Hold down the battery of a floor robot so that a dealer can release it from above with one tool. The pack weighs 3 kg and stands on feet in the base plate, which already stop it sliding. Take 60 N upward for jolts. 400 a year.

Datum: top of the base plate under the pack's centre; x along the robot, y across, z up.
- Pack: 124 across y, 140 high.
- A 6 mm foam pad on top, to be pressed to 4.
- Threads: M5, upright, at x -1, y ±80, in steel seats at z 53.2.
- Charging ports on the pack's top reach from the rear to x -16; plugs on its left side begin at x 14.5. Both must stay free.
- Underside of the deck: z 165.

Two threads beside the pack and a load that only pulls upward suit a simple bridge: one strip over the top, two legs, two feet. It is laser-cut from 1.52 mm DC01 steel, bent four times and zinc plated.

The strip is 24 wide, centred on the threads at x -1. It then runs from -13 to 11 and leaves 3 mm to the charging ports and 3.5 to the plugs. The legs stand 0.5 clear of the pack each side, so the strap drops on freely. Its underside is at z 144, which presses the foam from 6 to 4 when the feet seat. The top ends at 145.5, well under the deck.

Taken as a free beam 125 long, the top sees 60 x 125 / 8 = 940 N mm on a section of 9.2 mm³, about 100 MPa. The legs stiffen it further. Each foot has one 5.5 hole, open from above.

The model, in CadQuery:

```python
"""Battery strap. Here z counts from the floor, 17.04 below the top of the base plate, and x from the line of the threads, which is x -1 in the brief."""

import cadquery as cq

SKIRT_Z = 14
G16 = 1.52
G13 = 2.28
G11 = 3.04
CLEAR = {3: 3.4, 4: 4.5, 5: 5.5, 8: 8.5}
BASE_TOP = SKIRT_Z + G11
CASTER_AT = (148, 112)
CASTER_H = 68
STRAP_SCREW_Y = -32
BATTERY = (90, 124, 140)
FOAM_T = 6
STRAP_W = 24

STRAP_Y, STRAP_TOP = CASTER_AT[1] + STRAP_SCREW_Y, BASE_TOP + BATTERY[2] + FOAM_T * 2 / 3

leg, foot, seat = BATTERY[1] / 2 + 0.5, STRAP_Y + 7, CASTER_H + G13

# Half of the section, bent at one thickness inside
half = (
    cq.Workplane("YZ")
    .moveTo(0, STRAP_TOP)
    .lineTo(leg - G16, STRAP_TOP)
    .tangentArcPoint((G16, -G16))
    .lineTo(leg, seat + 2 * G16)
    .tangentArcPoint((2 * G16, -2 * G16))
    .lineTo(foot, seat)
    .lineTo(foot, seat + G16)
    .lineTo(leg + 2 * G16, seat + G16)
    .tangentArcPoint((-G16, G16))
    .lineTo(leg + G16, STRAP_TOP - G16)
    .tangentArcPoint((-2 * G16, 2 * G16))
    .lineTo(0, STRAP_TOP + G16)
    .close()
    .extrude(STRAP_W / 2, both=True)
)

strap = (
    half.mirror("XZ", union=True)
    .copyWorkplane(cq.Workplane("XY", origin=(0, 0, seat)))
    .pushPoints([(0, STRAP_Y), (0, -STRAP_Y)])
    .circle(CLEAR[5] / 2)
    .cutThruAll()
)

result = strap
```
